Four of these hold the top plate of a small racing quadcopter above its deck, with the circuit boards in between.

- Height: the top plate's underside is 25 mm above the deck.
- Below: an M3 × 14 screw comes up through 8 mm of clamped plates and arm, and also clamps that arm.
- Above: an M3 × 8 screw comes down through the 2 mm top plate.
- Room: the edge of a circuit board passes 2.9 mm from the post's axis.
- Load: the top plate carries a 75 g camera; upside down on the grass, the posts carry the craft's 6 N.
- The screws are undone often for repairs.
- Outdoors, dry; 4,000 a year.

The nearby board settles the diameter. A 6 mm post would touch its edge; 5 mm leaves about 0.4 mm and still puts 1 mm of wall round an M3 thread.

The loads are small, so aluminium 6061-T6 is enough, turned from bar and anodised.

Both screws enter 6 mm, twice their diameter, which suits soft threads that are undone often. Each end is therefore tapped 8 mm deep and drilled 10 mm, so no screw bottoms before it clamps. About 3.5 mm of solid metal remains between the drill points. The ends are alike, so a post can't be fitted the wrong way up, and 0.2 mm chamfers take off the burrs.

The part in build123d (millimetres):

```python
"""Post."""

import math
from build123d import *

POST_L = 25
POST_D = 5
POST_THREAD, POST_DRILL = 8, 10
UP = (Align.CENTER, Align.CENTER, Align.MIN)


def rounded(points):
    """A flat outline through (x, y, corner radius)."""
    with BuildSketch(mode=Mode.PRIVATE) as outline:
        with BuildLine():
            Polyline([p[:2] for p in points], close=True)
        make_face()
        for x, y, radius in points:
            if radius:
                fillet(outline.vertices().sort_by_distance((x, y, 0))[0], radius)
    face = outline.face()
    return face if face.normal_at().Z > 0 else -face


def section(points):
    """The half section (radius, height) of a round piece."""
    return Plane.XZ * rounded([(r, z, 0) for r, z in points])


def tapped_hole(d, pitch, thread, drill):
    """A blind tapped hole that runs down from z = 0, with the drill's point."""
    core = (d - pitch) / 2
    with BuildPart(mode=Mode.PRIVATE) as hole:
        revolve(section([(0, 0), (d / 2, 0), (d / 2, -thread), (core, -thread), (core, -drill), (0, -drill - core * math.tan(math.radians(31)))]), Axis.Z)
    return hole.part


d = POST_D
length = POST_L
screw = 3
pitch = 0.5
thread = POST_THREAD
drill = POST_DRILL

hole = tapped_hole(screw, pitch, thread, drill)
with BuildPart() as post:
    Cylinder(d / 2, length, align=UP)
    chamfer(post.edges().filter_by(GeomType.CIRCLE), 0.2)
    with Locations(Location((0, 0, length)), Location((0, 0, 0), (180, 0, 0))):
        add(hole, mode=Mode.SUBTRACT)

result = post.part
```
